A drone's wing is bolted down on its pod, and at the front spar a gap has to be bridged. The spar's flat underside lies 9 mm above a flat aluminium bearer, and the wing's lower skin, 0.4 mm thick, runs through the gap without touching either. An M8 screw passes upright through all of them at each of two places, 133 mm left and right of the centre line, and is tightened to about 12 kN. The part has to carry that force from spar to bearer and leave the skin unloaded. The wing comes off for transport, so the part must stay with it. The workshop needs 80 a year.

A short ring round the screw does the job, and sawn drawn tube gives it without turning. The gap sets the length at 9 mm, and the screw sets the bore: 9 mm clears an M8.

The outside diameter is mine to choose. With 16 mm, a wall of 3.5 mm, the ring has 137 mm² of section, and 12 kN presses it with 87 MPa, about a third of what 6061-T6 bears before it yields. The skin gets a hole 1 mm wider than the ring, so no clamping force reaches the thin sheet.

The bush is bonded to the spar's underside. It then comes off with the wing, and nobody has to hold a loose ring in the gap while the wing is lowered.

CAD program (build123d, mm):

```python
"""Main spar bush."""

from build123d import *

SPACER_D, SPACER_H = 16, 9
WING_BUSH = (SPACER_D, 3.5)
FLIP = Rot(180, 0, 0)


def bored(holes):
    """Cutters for holes given as (place, diameter, depth); a hole runs down the place's Z."""
    return [Solid.make_cylinder(d / 2, depth, Plane(place * FLIP)) for place, d, depth in holes]


def round_tube(d, wall, length, holes=()):
    """Along Y from 0; no wall gives a rod."""
    with BuildPart() as tube:
        with BuildSketch(Plane.XZ):
            Circle(d / 2)
            if wall:
                Circle(d / 2 - wall, mode=Mode.SUBTRACT)
        extrude(amount=-length)
        for cutter in bored(holes):
            add(cutter, mode=Mode.SUBTRACT)
    return tube.part


result = round_tube(*WING_BUSH, SPACER_H)
```
